This housing ends a lifter's boom and holds the pivot on which the whole arm swings. The boom and the pivot also carry the machine's vacuum, so air must pass from one to the other. z is from the housing's underside.

- Boom: hollow section 80 mm wide, 100 mm high, wall 5 mm, from z = 0 to 100 mm, welded on airtight.
- Bearings: two 30210 taper roller bearings (50 x 90 x 21.75 mm) in O arrangement, from z = 12 to 33.75 and from 45 to 66.75 mm.
- Hollow pivot pin: ends open at z = 80 mm; its nut reaches 78 mm.
- Shaft seal at the bottom: 100 mm outside, 10 mm wide.
- A flat cap with a gasket closes the top.
- Load: 1.07 kN m tilting and 0.8 kN down.
- Up to 600 mbar of vacuum; 60 a year.

Everything inside is round and in line, so the housing is turned from hollow bar, in S355 because it is welded to the boom. Outside it is 140 mm across and 105 mm high.

The tilting moment acts on load centres about 51 mm apart, so each bearing sees 1.07 / 0.051 = 21 kN. Both cups are pressed in, 0.04 mm tight, against a land of 80 mm bore between z = 33.75 and 45 mm. The seats are bored after welding, which would pull them out of true.

A milled flat, 57 mm from the axis, is 81 mm wide, just wider than the boom, so the boom's end meets flat metal all round. Behind it are 12 mm of wall at the bearings.

The air leaves the pin's open end into the room under the cap. A port of 50 x 22 mm, from z = 72 to 94 mm, leads it into the boom, above the bearings and their grease. Four M4 threads at 58 mm radius hold the cap.

The part in build123d (millimetres):

```python
"""Shoulder housing."""

import math
from build123d import *

UP = (Align.CENTER, Align.CENTER, Align.MIN)
CUT = Mode.SUBTRACT
Z = Vector(0, 0, 1)
PITCH = {3: 0.5, 4: 0.7, 5: 0.8, 6: 1, 8: 1.25, 10: 1.5, 12: 1.75, 16: 2, 20: 2.5}  # ISO 261, coarse


def polar(radius, angle):
    return radius * math.cos(math.radians(angle)), radius * math.sin(math.radians(angle))


def facing(at, way, across=None):
    """The place at a point whose z runs that way."""
    return Plane(origin=at, z_dir=way, x_dir=across).location


BOOM_H = 100
CAP_M = 4
CAP_THREAD = 9
SHOULDER_D = 140
SHOULDER_H = 105
SHOULDER_FLAT = 57
SHOULDER_SCREWS = 58
SHOULDER_SEAL = (70, 100, 10)
SHOULDER_LAND = (80, 33.75, 45)
SHOULDER_PORT = (50, 72, 94)
SNUG = 0.04
PORT_R = 6.5
BEARING_30210 = (50, 90, 21.75, 20, 17, 9.4, 20, 16, 14.1, -128)


def outline(*points):
    """The half section of a round piece, from (diameter, z) or (diameter, z, chamfer)."""
    places, path = [Vector(p[0] / 2, p[1]) for p in points], []
    for k, here in enumerate(places):
        near = places[k - 1], places[(k + 1) % len(places)]
        path += [here + (p - here).normalized() * points[k][2] for p in near] if len(points[k]) > 2 else [here]
    with BuildSketch(Plane.XZ) as section:
        Polygon(*path, align=None)
    return section.sketch


def rod(at, way, d, length, mode=Mode.ADD):
    with Locations(facing(at, way)):
        Cylinder(d / 2, length, align=UP, mode=mode)


def drill(at, way, d, depth):
    rod(at, way, d, depth, CUT)


def tap(at, way, m, depth):
    """A blind thread; its core hole goes three pitches deeper."""
    drill(at, way, m, depth)
    drill(at, way, m - PITCH[m], depth + 3 * PITCH[m])


def block(xs, ys, zs, mode=Mode.ADD):
    with Locations((sum(xs) / 2, sum(ys) / 2, sum(zs) / 2)):
        Box(*(abs(b - a) for a, b in (xs, ys, zs)), mode=mode)


def both(size):
    return -size / 2, size / 2


def seat_span(middle, height):
    return middle - height / 2 - 0.5, middle + height / 2 + 0.5


def cap_screws(radius):
    return [polar(radius, 45 + 90 * k) for k in range(4)]


SHOULDER_SEAT = seat_span(BOOM_H / 2, BOOM_H)
d = SHOULDER_D
height = SHOULDER_H
bore = BEARING_30210[1] - SNUG
land = SHOULDER_LAND
mouth = SHOULDER_SEAL
flat = SHOULDER_FLAT
seat = SHOULDER_SEAT
port = SHOULDER_PORT
screws = SHOULDER_SCREWS

(land_d, low, high), (port_w, port_low, port_high) = land, port
entry = [(bore, 0, 1)] if mouth is None else [(bore, mouth[2], 1), (mouth[1], mouth[2]), (mouth[1], 0, 0.5)]
with BuildPart() as body:
    revolve(outline((d, 0, 1), (d, height), (bore, height, 1), (bore, high), (land_d, high), (land_d, low), (bore, low), *entry), Axis.Z)
    block((flat, d), both(d), seat, CUT)
    with BuildSketch(Plane.YZ):
        with Locations((0, (port_low + port_high) / 2)):
            RectangleRounded(port_w, port_high - port_low, PORT_R)
    extrude(amount=flat, mode=CUT)
    for x, y in cap_screws(screws):
        tap((x, y, height), -Z, CAP_M, CAP_THREAD)

result = body.part
```
